This is the fast shaft of a small hoist gearbox, turning at up to 2800 rpm in grease; 60 a year are needed. From its input end, a clutch with a 6 mm keyed bore covers 0 to 15 mm, 8 mm bore ball bearings lie at 30 to 37 and 72 to 79, 8 mm seals at 22 to 27 and 81 to 86, and a brake hub with an 8 mm keyed bore at 91 to 105. Between the bearings, from 58 to 69 mm, it drives a left-handed helical wheel of 84 teeth, module 0.8, 15° helix and shift -0.3, at 39.76 mm centres and 7:1; the clutch passes at most 0.8 Nm, the brake 2 Nm.

A ratio of 7:1 leaves only 12 teeth, too small for a separate bored pinion, so the teeth are hobbed on the shaft itself. 16MnCr5 gives them a hard skin over a tough core.

A profile shift of +0.3 matches the wheel and avoids undercut. It also raises the root diameter to 8.4 mm. Unshifted, the root would be 7.9 mm, below the 8 mm bearing seats.

The teeth run from 57 to 72 mm, overlapping the wheel on both sides and ending as a shoulder for the outer bearing. Seats are ground to 8.004 mm. The tracks outside them are 7.98 mm, so the bearings slide over without force. A circlip groove at 79 mm holds the outer bearing.

Both ends take 2 mm keys. Under the 1.2 mm deep keyseat, a 4.8 mm core at the clutch sees about 37 MPa at 0.8 Nm.

The part in CadQuery (millimetres):

```python
"""Pinion shaft."""

import math
import cadquery as cq

BODY_FRONT = 72
PRESSURE, HELIX, SHIFT, BACKLASH = math.radians(20), 15, 0.3, 0.06
FAST_MODULE = 0.8
FAST_PINION = 12
FAST_FROM = 58
KEYS = {"motor": (2, 10), "lay": (3, 10), "output": (5, 14)}  # DIN 6885 A: width and height, length
KEY_SEAT = {2: 1.2, 3: 1.8, 5: 3}
KEY_GRIP = 0.02
CLUTCH_KEY_Z = 8
BRAKE_KEY_Z = 99
SEAT_6 = 6.004
SEAT_8 = 8.004
TRACK_8 = 7.98  # under the seals and the brake hub: the bearings slide over it
PINION_SHAFT = [(0, 0), (5, 0), (SEAT_6, 0.5), (SEAT_6, 15), (7, 15), (TRACK_8, 17), (TRACK_8, 29), (SEAT_8, 30), (SEAT_8, 57), (12, 57), (12, 72), (SEAT_8, 72), (SEAT_8, 79), (TRACK_8, 79.5), (TRACK_8, 106), (7, 107), (0, 107)]
PINION_GROOVE = (7.6, 79, 0.9)  # DIN 471 8


def turned(points):
    """A turned solid from its diameters and heights."""
    return cq.Workplane("XZ").polyline([(d / 2, z) for d, z in points]).close().revolve(360, (0, 0, 0), (0, 1, 0))


def groove(diameter, z, width):
    return turned([(diameter, z), (diameter + 60, z), (diameter + 60, z + width), (diameter, z + width)])


def key_seat(key, shaft, z, grip=KEY_GRIP):
    width, length = KEYS[key]
    return cq.Workplane("YZ", origin=(shaft / 2 - KEY_SEAT[width], 0, z)).slot2D(length, width - grip, 90).extrude(5)


def pitch_diameter(module, teeth):
    return module * teeth / math.cos(math.radians(HELIX))


def tip_diameter(module, teeth, shift):
    return round(pitch_diameter(module, teeth) + 2 * module * (1 + shift), 1)


def lead(module, teeth):
    return math.pi * pitch_diameter(module, teeth) / math.tan(math.radians(HELIX))


def tooth_outline(teeth, pitch, tip, root, across, shift, backlash, z=0, turn=0):
    """Involute teeth, 20 degrees, from three radii and the pressure angle across the gear."""
    base = pitch * math.cos(across)

    def involute(a):
        return math.tan(a) - a

    def half(r):
        return (math.pi / 2 + 2 * shift * math.tan(PRESSURE)) / teeth - backlash / 2 / pitch + involute(across) - involute(math.acos(min(base / r, 1)))

    def spot(r, k, side):
        angle = turn + 2 * math.pi * k / teeth + side * half(r)
        return r * math.cos(angle), r * math.sin(angle)

    foot = max(base, root)
    middle = (foot + tip) / 2
    profile = cq.Workplane("XY", origin=(0, 0, z)).moveTo(*spot(root, 0, -1))
    for k in range(teeth):
        if base > root:
            profile = profile.lineTo(*spot(base, k, -1))
        profile = (
            profile.threePointArc(spot(middle, k, -1), spot(tip, k, -1))
            .lineTo(*spot(tip, k, 1))
            .threePointArc(spot(middle, k, 1), spot(foot, k, 1))
        )
        if base > root:
            profile = profile.lineTo(*spot(root, k, 1))
        profile = profile.lineTo(*spot(root, k + 1, -1))
    return profile.close()


def helical_teeth(module, teeth, hand, z0, z1):
    """Pinions (hand 1) are right-handed and shifted out, wheels (-1) left-handed and shifted in. At z = 0 a tooth would point along x."""
    pitch, shift, twist = pitch_diameter(module, teeth) / 2, hand * SHIFT, hand * 2 * math.pi / lead(module, teeth)
    across = math.atan(math.tan(PRESSURE) / math.cos(math.radians(HELIX)))
    profile = tooth_outline(teeth, pitch, tip_diameter(module, teeth, shift) / 2, pitch - module * (1.25 - shift), across, shift, BACKLASH, z0, twist * z0)
    return profile.twistExtrude(z1 - z0, math.degrees(twist * (z1 - z0)))


shaft = turned([p for p in PINION_SHAFT if p[0] <= SEAT_8]).cut(groove(*PINION_GROOVE))
for diameter, z in ((6, CLUTCH_KEY_Z), (8, BRAKE_KEY_Z)):
    shaft = shaft.cut(key_seat("motor", diameter, z))

result = shaft.union(helical_teeth(FAST_MODULE, FAST_PINION, 1, FAST_FROM - 1, BODY_FRONT))
```
